- Base of the lifting cap: passes the hook's pull from an upright web into the head of a grab.
- Datum: disc centre, x along the web.
- Web: 15 mm thick on the x axis, with two 40 mm tabs centred at x = ±50.
- Four 10 mm gussets, each with a 40 mm tab centred at (±122, ±70), splayed outward at 57° to the x axis.
- A 10 mm upright guard with a 40 mm tab at (0, 175), parallel to the web. All tabs are 10 mm deep.
- Below: a 440 mm flange with five M12 bolts on a 190 mm radius, at -18° and every 72°.
- Two 22 mm hoses rise at (±46, 198). They are already connected when the cap goes on, and their end fittings are up to 31 mm across.
- Load: 13.2 kN upward. 60 a year.

Everything on the cap meets in this disc, so it is also the jig for welding it. It is laser-cut from 12 mm S355, with seven slots 0.3 mm larger than their tabs. The tabs stop 2 mm short of the underside, which leaves room for weld and keeps the face flat on the flange.

Diameter is 424 mm. That leaves 10 mm outside a 24 mm washer and stays within the flange.

The bolt at 270° governs thickness, since no gusset runs towards it. Its share of the pull is 2.6 kN, 182 mm from the web. On a strip 200 mm wide and 12 mm thick that gives about 100 MPa, before counting any help from the flange.

The hoses are fitted before the cap, so closed holes would have to be threaded over both. Two 34 mm notches open to the rim instead. The disc slides in round the hoses, and even their end fittings pass.

CAD program (FreeCAD, mm):

```python
"""Cap disc."""

import math
import FreeCAD as App
import Part
from FreeCAD import Vector

TINES = 5
PITCH = 360 / TINES
AZIMUTHS = [-54 + PITCH * i for i in range(TINES)]
SLOT_PLAY = 0.3  # of a tab or spigot in a laser-cut opening
TAB_L = 40
PLATE_T = 12  # bottom plate, top flange and cap disc
CAP_BOLT_R = 190
CAP_BOLT_HOLE = 13.5
CAP_BOLTS = [a + PITCH / 2 for a in AZIMUTHS]
CAP_D = 424
WEB_T = 15
WEB_TAB_X = 50
GUSSET_T = 10
GUSSET_L = 142
GUSSET_X = 83
GUSSET_SPLAY = 33
GUARD_T = 10
GUARD_Y = 180
FEED_X = 46
FEED_NOTCH = 34
CLAMP_H = 18
FEED_Y = GUARD_Y + CLAMP_H


def sin(a):
    return math.sin(math.radians(a))


def cos(a):
    return math.cos(math.radians(a))


def flange_disc(d, notch_y):
    """What the top flange and the cap disc share: the bolt circle and the two hose notches."""
    r = d / 2
    notch_r = FEED_NOTCH / 2
    x_in = FEED_X - notch_r
    x_out = FEED_X + notch_r

    def rim(x):
        return Vector(x, math.sqrt(r**2 - x**2), 0)

    outline = Part.Wire([
        Part.Arc(rim(-x_in), Vector(0, r, 0), rim(x_in)).toShape(),
        Part.LineSegment(rim(x_in), Vector(x_in, notch_y, 0)).toShape(),
        Part.Arc(Vector(x_in, notch_y, 0), Vector(FEED_X, notch_y - notch_r, 0), Vector(x_out, notch_y, 0)).toShape(),
        Part.LineSegment(Vector(x_out, notch_y, 0), rim(x_out)).toShape(),
        Part.Arc(rim(x_out), Vector(0, -r, 0), rim(-x_out)).toShape(),
        Part.LineSegment(rim(-x_out), Vector(-x_out, notch_y, 0)).toShape(),
        Part.Arc(Vector(-x_out, notch_y, 0), Vector(-FEED_X, notch_y - notch_r, 0), Vector(-x_in, notch_y, 0)).toShape(),
        Part.LineSegment(Vector(-x_in, notch_y, 0), rim(-x_in)).toShape(),
    ])
    disc = Part.Face(outline).extrude(Vector(0, 0, PLATE_T))
    holes = [
        Part.makeCylinder(CAP_BOLT_HOLE / 2, PLATE_T, Vector(CAP_BOLT_R * cos(a), CAP_BOLT_R * sin(a), 0))
        for a in CAP_BOLTS
    ]
    return disc.cut(holes)


def gusset_foot(sx, sy):
    """Its inner corner touches the web, and its x splays out to the rim."""
    return App.Placement(
        Vector(sx * GUSSET_X, sy * (WEB_T + GUSSET_T * sin(GUSSET_SPLAY)) / 2, 0),
        App.Rotation(Vector(0, 0, 1), sy * (90 - sx * GUSSET_SPLAY)),
    )


GUSSET_FEET = [gusset_foot(sx, sy) for sy in (-1, 1) for sx in (-1, 1)]


def tab_slot(x, y, tab_t):
    length = TAB_L + SLOT_PLAY
    width = tab_t + SLOT_PLAY
    return Part.makeBox(length, width, PLATE_T, Vector(x - length / 2, y - width / 2, 0))


slots = [tab_slot(GUSSET_L / 2, 0, GUSSET_T).transformed(foot.toMatrix()) for foot in GUSSET_FEET]
slots += [tab_slot(x, 0, WEB_T) for x in (-WEB_TAB_X, WEB_TAB_X)]
slots.append(tab_slot(0, GUARD_Y - GUARD_T / 2, GUARD_T))

result = flange_disc(CAP_D, FEED_Y).cut(slots)
Part.show(result)
```
